A spring contact carries one signal from a plug's blade to a circuit board inside an RJ45 jack. Sizes in mm: y back from the jack's face, z up, x from the blade's plane.

- The blade's top comes to between z 1.72 and 1.98, near y 6.3, and must be pressed with 1 to 1.5 N through 750 matings.
- The tail passes a holder with 0.44 square holes, y 11.35 to 13.5, then a 0.65 hole in a board from y 13.7 to 15.3. Both lie at x +1.02, z 3.5. The joint is soldered behind the board.
- The free end rests in a comb: groove 0.57 wide, floor at z 0.84, y 10.1 to 11.2.
- Room: front wall at y 1.25, ceiling at z 6.9, slot 0.65 wide between ribs up to y 2.15. The plug's roof there is at z 2.7.
- 1.5 A; 3,000,000 a year.

The blade sits only 5 mm ahead of the holder, too short for a straight spring: at 1 mm of lift, a 0.45 wire would see about 2,900 MPa. The wire therefore runs forward above the plug, turns through a hairpin of radius 1.1 and comes back to a knee at y 5.9. That adds enough length for an estimated 1 to 1.5 N. The stress at the holder is 1.5 × 5.05 / 0.0089 = about 850 MPa. The highest is on the hairpin's inner side, where the curvature adds 18%: 1.18 × 1.5 × 4.7 / 0.0089 = about 930 MPa.

That calls for spring-hard CuSn8 phosphor bronze with a proof stress of 900 MPa. The hairpin can bear its 930, because the blade closes it the way it was bent, and forming leaves its inner side in tension, which offsets the load. The wire is cut and formed; the other bends have a radius of 1.0, over twice its diameter. Gold covers 4 mm at the knee, where the blade rubs, and tin 3 mm at the tail for soldering.

A jog from y 3.3 to 4.9 shifts the wire 1.02 sideways and down to its hole. The tail stands 0.7 out of the board.

The part in CadQuery (millimetres):

```python
"""Low spring contact."""

import cadquery as cq
from math import radians, sin, tan

HOUSING_L = 13.7
WIRE_D = 0.45
PITCH = 1.02
BEND_R = 1.0
KNEE_Y, SLOPE, DROOP = 5.9, 45, 1
KNEE_Z = 1.15
HAIRPIN_Y, HAIRPIN_LOW, HAIRPIN = 1.6, 2.9, 172  # its foremost and lowest place, and its angle
TIP_Y, LEAD = 10.6, 0.7  # the free tip, and how far tails stand out of the board
ROWS = {"low": (1.1, 3.3, PITCH, 3.5), "high": (1.1, 4.1, -PITCH, 5.3), "middle": (1.5, 3.7, 0, 4.4)}
JOG_L = 1.6
TIP_Z = KNEE_Z - (TIP_Y - KNEE_Y) * tan(radians(DROOP))
BOARD_T = 1.6
BOARD_BACK = HOUSING_L + BOARD_T


def contact_corners(row):
    """Corners of a contact's centre line, from the solder tail through jog, hairpin, brow and knee to the free tip; and their radii."""
    radius, jog_y, shift, tail_z = ROWS[row]
    top, fall, steep = HAIRPIN_LOW + 2 * radius, tan(radians(180 - HAIRPIN)), tan(radians(SLOPE))
    point = HAIRPIN_Y + radius - radius * tan(radians(HAIRPIN / 2))
    brow = (KNEE_Z + KNEE_Y * steep - top - point * fall) / (steep - fall)
    corners = [(shift, BOARD_BACK + LEAD, tail_z), (shift, jog_y + JOG_L, tail_z), (0, jog_y, top), (0, point, top),
               (0, brow, top - (brow - point) * fall), (0, KNEE_Y, KNEE_Z), (0, TIP_Y, TIP_Z)]
    return corners, [BEND_R, BEND_R, radius, BEND_R, BEND_R]


def rounded_path(corners, radii):
    """Wire through the corners, each inner one rounded to its radius."""
    points = [cq.Vector(*corner) for corner in corners]
    edges, start = [], points[0]
    for before, corner, after, radius in zip(points, points[1:], points[2:], radii):
        back, ahead = (before - corner).normalized(), (after - corner).normalized()
        half = back.getAngle(ahead) / 2
        reach = radius / tan(half)
        middle = corner + (back + ahead).normalized() * (radius / sin(half) - radius)
        bend_start, bend_end = corner + back * reach, corner + ahead * reach
        edges.append(cq.Edge.makeLine(start, bend_start))
        edges.append(cq.Edge.makeThreePointArc(bend_start, middle, bend_end))
        start = bend_end
    edges.append(cq.Edge.makeLine(start, points[-1]))
    return cq.Wire.assembleEdges(edges)


row = "low"

corners, radii = contact_corners(row)
path = rounded_path(corners, radii)
contact = (
    cq.Workplane("XZ", origin=corners[0])
    .circle(WIRE_D / 2)
    .sweep(path, transition="transformed")
)

result = contact
```
